- This is the turning top of a hollow indexing platform, and also the outer ring of its own bearing.
- Datum: its axis, z = 0 on the platform's mounting face. Top face at z 35, 60 mm across.
- Fixtures: six M3 on a 53 mm circle, to be centred and pinned.
- Bearing: 52 crossed rollers, 3 x 2.9, on a 50 mm circle at z 18.5; about 140 N on the worst.
- Inside stands a fixed sleeve: 49.4 across up to z 21.3, then 45.6 up to z 27.2.
- Seals: one 47 outside, z 27.5 to 31.5, sits in the table; another's lip runs on 60 mm at z 15 to 19.
- Ring gear: bore 55, z 4 to 12, root circle 60.45; passes 15 N m.
- Home flag: flat at y 29, from z 23.25 up; two M2.5 at x ±4, z 30.75.
- Users screw limit dogs to the rim.
- 1,200 a year.

The raceway has to be hard, while the threads and the gear's seat should stay tough. So I take 16MnCr5, turned from tube, carburised at the raceway and ground.

The V has a 0.9 mm relief at its bottom for the grinding wheel to run out. Behind it 2.7 mm of wall is left.

The gear's seat is 55.07 mm, a shrink fit of 0.07. It holds about 35 N m at its loosest, so no key cuts into a wall of 2.2 mm. A shoulder at z 12 locates the gear.

One recess of 47 H7 does two jobs: the seal fills its lower 4 mm, and the upper 3.5 mm centres the fixture. It is ground with the raceway, so the fixture runs true. Two 3 H7 holes on the 53 mm circle take the fixture's pins.

Below the seal a lip of 46 mm bore reaches in over the sleeve's rim. The rim has a flat for the flag and three pairs of M2.5 for dogs.

The part in CadQuery (millimetres):

```python
"""Table. Output table and outer bearing ring in one piece, with the ring gear's seat."""

import math
import cadquery as cq

EDGE, FINE_EDGE = 0.3, 0.15  # broken edges, and the mouths of holes
LEAD_IN = 0.5  # chamfer of seats and spigots
ROOT_R = 0.6  # inside corners of hardened rings
TAP_DRILL = {2.5: 2.05, 3: 2.5, 4: 3.3, 6: 5}
MESH_Z = 8
GEAR_FACE = 8
GEAR_Z0, GEAR_Z1 = MESH_Z - GEAR_FACE / 2, MESH_Z + GEAR_FACE / 2
GEAR_BORE, GEAR_PRESS = 55, 0.07  # shrunk on at 180 C, +-0.015: holds 35 N m at its loosest
BLOCK_Z = 15
ROLLER_D = 3
RACE_R, RACE_Z, RACE_GAP = 25, 18.5, 0.3
VEE = ROLLER_D / math.sqrt(2)  # from a roller's centre to the bottom of either V
VEE_MOUTH = VEE - RACE_GAP
VEE_RELIEF_W, VEE_RELIEF_R = 0.9, 27.3  # run-out for the grinding wheel
OUTER_R = RACE_R + RACE_GAP
SLEEVE_Z1 = 31.5
TABLE_D, TABLE_Z = 60, 35
TABLE_LIP_D, TABLE_LIP_Z = 46, 22
TABLE_RECESS_D = 47  # H7, ground with the raceway: centres the fixture over 3.5 mm
FIXTURE_R, FIXTURE_HOLES, FIXTURE_THREAD, FIXTURE_DRILLED = 26.5, 6, 6, 7.5  # M3
LOCATOR_D, LOCATOR_DEPTH, LOCATOR_DRILLED, LOCATOR_ANGLE = 3, 5, 6, 15  # two of H7
DOG_ANGLES, DOG_SPREAD, DOG_Z = (0, 180, 270), 30, 25.5  # pairs of M2.5 in the rim, for the user's limit dogs
RIM_THREAD, RIM_DRILLED = 3.4, 4.2  # for the dogs and the flag
SEAL_W = 4
INNER_SEAL_Z = SLEEVE_Z1 - SEAL_W
SHEET = 1
NUT_H = 1.5
SENSOR_H = 13
SENSOR_Z = BLOCK_Z + SHEET + NUT_H
FLAG_SEAT_Y = 29
FLAG_T = 1.5
FLAG_SCREW_PITCH, FLAG_SCREW_H = 8, 7.5  # M2.5
FLAG_Z = SENSOR_Z + (SENSOR_H - FLAG_T) / 2


def polar(r, angles, centre=(0, 0)):
    return [(centre[0] + r * math.cos(math.radians(a)), centre[1] + r * math.sin(math.radians(a))) for a in angles]


def evenly(count, start=0):
    return [start + 360 * k / count for k in range(count)]


FIXTURE_AT = polar(FIXTURE_R, evenly(FIXTURE_HOLES))
LOCATOR_AT = polar(FIXTURE_R, evenly(2, LOCATOR_ANGLE))
FLAG_SCREW_X = (-FLAG_SCREW_PITCH / 2, FLAG_SCREW_PITCH / 2)

seat = (GEAR_BORE + GEAR_PRESS) / 2
table = (
    cq.Workplane("XZ")
    .moveTo(0, GEAR_Z0)
    .lineTo(seat - LEAD_IN, GEAR_Z0)
    .lineTo(seat, GEAR_Z0 + LEAD_IN)
    .lineTo(seat, GEAR_Z1 - ROOT_R)
    .tangentArcPoint((ROOT_R, ROOT_R))
    .lineTo(TABLE_D / 2 - EDGE, GEAR_Z1)
    .lineTo(TABLE_D / 2, GEAR_Z1 + EDGE)
    .lineTo(TABLE_D / 2, TABLE_Z - LEAD_IN)
    .lineTo(TABLE_D / 2 - LEAD_IN, TABLE_Z)
    .lineTo(0, TABLE_Z)
    .close()
    .revolve(360, (0, 0, 0), (0, 1, 0))
)

# Bore with the V raceway, the lip and the recess
relief_starts = RACE_R + VEE - VEE_RELIEF_W / 2
bore = (
    cq.Workplane("XZ")
    .moveTo(0, GEAR_Z0)
    .lineTo(OUTER_R + LEAD_IN, GEAR_Z0)
    .lineTo(OUTER_R, GEAR_Z0 + LEAD_IN)
    .lineTo(OUTER_R, RACE_Z - VEE_MOUTH)
    .lineTo(relief_starts, RACE_Z - VEE_RELIEF_W / 2)
    .lineTo(VEE_RELIEF_R, RACE_Z - VEE_RELIEF_W / 2)
    .lineTo(VEE_RELIEF_R, RACE_Z + VEE_RELIEF_W / 2)
    .lineTo(relief_starts, RACE_Z + VEE_RELIEF_W / 2)
    .lineTo(OUTER_R, RACE_Z + VEE_MOUTH)
    .lineTo(OUTER_R, TABLE_LIP_Z - ROOT_R)
    .tangentArcPoint((-ROOT_R, ROOT_R))
    .lineTo(TABLE_LIP_D / 2 + EDGE, TABLE_LIP_Z)
    .lineTo(TABLE_LIP_D / 2, TABLE_LIP_Z + EDGE)
    .lineTo(TABLE_LIP_D / 2, INNER_SEAL_Z)
    .lineTo(TABLE_RECESS_D / 2, INNER_SEAL_Z)
    .lineTo(TABLE_RECESS_D / 2, TABLE_Z - LEAD_IN)
    .lineTo(TABLE_RECESS_D / 2 + LEAD_IN, TABLE_Z)
    .lineTo(0, TABLE_Z)
    .close()
    .revolve(360, (0, 0, 0), (0, 1, 0))
)
table = table.cut(bore)

table = (
    table.faces(">Z").workplane(origin=(0, 0, TABLE_Z))
    .pushPoints(FIXTURE_AT).cskHole(3, 3 + 2 * FINE_EDGE, 90, FIXTURE_THREAD)
    .pushPoints(FIXTURE_AT).hole(TAP_DRILL[3], FIXTURE_DRILLED)
    .pushPoints(LOCATOR_AT).cskHole(LOCATOR_D, LOCATOR_D + 2 * FINE_EDGE, 90, LOCATOR_DEPTH)
    .pushPoints(LOCATOR_AT).hole(LOCATOR_D - 0.1, LOCATOR_DRILLED)
)

# Seat of the flag, and the threads in the rim
table = table.cut(
    cq.Workplane("XY", origin=(0, FLAG_SEAT_Y, FLAG_Z))
    .box(TABLE_D, TABLE_D, TABLE_Z, centered=(True, False, False))
)
for diameter, depth in ((2.5, RIM_THREAD), (TAP_DRILL[2.5], RIM_DRILLED)):
    flag_holes = (
        cq.Workplane("XZ", origin=(0, FLAG_SEAT_Y, FLAG_Z + FLAG_SCREW_H))
        .pushPoints([(x, 0) for x in FLAG_SCREW_X])
        .circle(diameter / 2)
        .extrude(depth)
    )
    table = table.cut(flag_holes)
    dog_hole = cq.Workplane("YZ", origin=(TABLE_D / 2, 0, DOG_Z)).circle(diameter / 2).extrude(-depth)
    for angle in DOG_ANGLES:
        for side in (-1, 1):
            table = table.cut(dog_hole.rotate((0, 0, 0), (0, 0, 1), angle + side * DOG_SPREAD / 2))

result = table
```
